Visitors will twist the head of our automaton. This part must end the head's turn at both ends, so that a twist at rest doesn't load the drive cord.

The datum is the neck's upright axis, y back, z up from the underside of the wooden board that carries the neck. The part sits against that underside, between two cheeks with inner faces at x = ±20. There is room 24 mm back.

A drum, 12 mm in diameter and 8.5 mm tall, turns with the neck just below the board. Its cord comes from the front. A 2 mm screw stands out of the drum to 11 mm radius, at z = -6.2. At rest it points straight back; it must be free to swing 78° toward -x and no further. With the head at rest, a hex key has to reach the screw from behind. Another cord passes the board's underside at (-13, 9), leans some 12° forward as it rises, and must not rub.

Twist on the head: 0.1 N m. Yearly need: 40.

The stop needs two firm faces 78° apart and space for drum, key and cord. A maple plate 8 mm thick offers all of them and glues straight to the board. It is 39.9 × 24 mm, so the cheeks place it sideways.

A laser cuts the outline and the swept opening in one go. The opening is a sector of 11.6 mm radius, 0.6 mm beyond the screw's tip, joined to a 13 mm round for the drum. Each end face is set back by half the screw's thickness, so the screw's axis really swings 78°. The round breaks through the front edge and lets the cord in.

At 0.1 N m the screw presses with about 100/8.8 = 11.4 N on 4.5 mm of the face. It is round and touches along a line, so it does mark the wood: maple yields across the grain at some 10 MPa, which makes a strip 11.4/(4.5 × 10) = 0.25 mm wide and 0.25²/8 = 0.01 mm deep. The thread's crests bite deeper, but even 0.1 mm would let the head turn only 0.7° further and draw 0.05 mm of cord, which does no harm.

A 2.2 mm hole drilled from the rear edge passes the key. The other cord has a 6 mm hole, with 1.2 mm of wood left beside the sector. Its lean shifts it by 8 × tan 12° = 1.7 mm within the plate, which leaves over 1 mm free.

The part in OpenSCAD (millimetres):

```openscad
// Neck stop. Here the neck's axis stands at x = 0, y = 19; z = 0 is the plate's underside, and its top, z = 8, lies against the board.

$fn = 96;
eps = 0.01;

SET_SCREW_Z = 2.5;
LEVER_X = -9;  // the strum lever
HOOK_W = 4;
FIGURE_Y = 19;  // the neck's axis
CHEEK_X = 20;
NECK_BOARD_Z = 322;
CRANK_X = LEVER_X - HOOK_W;
STRUM_WAY = [CRANK_X, 28];  // the strum cord's hole in the neck board and the neck stop
STRUM_WAY_D = 6;
NECK_D = 6;
// the drum's long set screw swings between two faces of the neck stop
NECK_STOP_T = 8;
NECK_STOP_Y = [15.5, 39.5];
NECK_SWING = 78;
STOP_SCREW_L = 8;
DRUM_Z = 313.3;
DRUM_R = 4.4;
// lets the set screw and its key through the rim
STOP_KEY_WAY = [0, NECK_STOP_Y[1], DRUM_Z + SET_SCREW_Z - NECK_BOARD_Z + NECK_STOP_T];
STOP_KEY_WAY_D = 2.2;
DRUM_STEPS = [[12, 4.5], [2 * DRUM_R, 1.5], [12, 2.5]];

function polar(r, degrees) = [r * cos(degrees), r * sin(degrees)];

module rounded_rectangle(size, r) {
    offset(r = r)
        square([size[0] - 2 * r, size[1] - 2 * r], center = true);
}

// The room that the drum and its set screw sweep.
module swept() {
    reach = NECK_D / 2 + STOP_SCREW_L + 0.6;
    intersection() {
        circle(r = reach);
        union() {
            for (k = [0:2])
                rotate(90 + NECK_SWING * k / 2)
                    translate([0, -1])
                        square([2 * reach, 2]);
            polygon(concat([[0, 0]], [for (k = [0:2]) polar(2 * reach, 90 + NECK_SWING * k / 2)]));
        }
    }
    circle(d = DRUM_STEPS[0][0] + 1);
}

// A plate that fits between the cheeks, less the swept room.
module neck_stop_plan() {
    front = NECK_STOP_Y[0];
    back = NECK_STOP_Y[1];
    difference() {
        translate([0, (front + back) / 2])
            rounded_rectangle([2 * CHEEK_X - 0.1, back - front], 2);
        translate([0, FIGURE_Y])
            swept();
        translate(STRUM_WAY)
            circle(d = STRUM_WAY_D);
    }
}

difference() {
    linear_extrude(height = NECK_STOP_T)
        neck_stop_plan();
    translate(STOP_KEY_WAY)
        rotate([90, 0, 0])
            translate([0, 0, -eps])
                cylinder(d = STOP_KEY_WAY_D, h = 10 + eps);
}
```
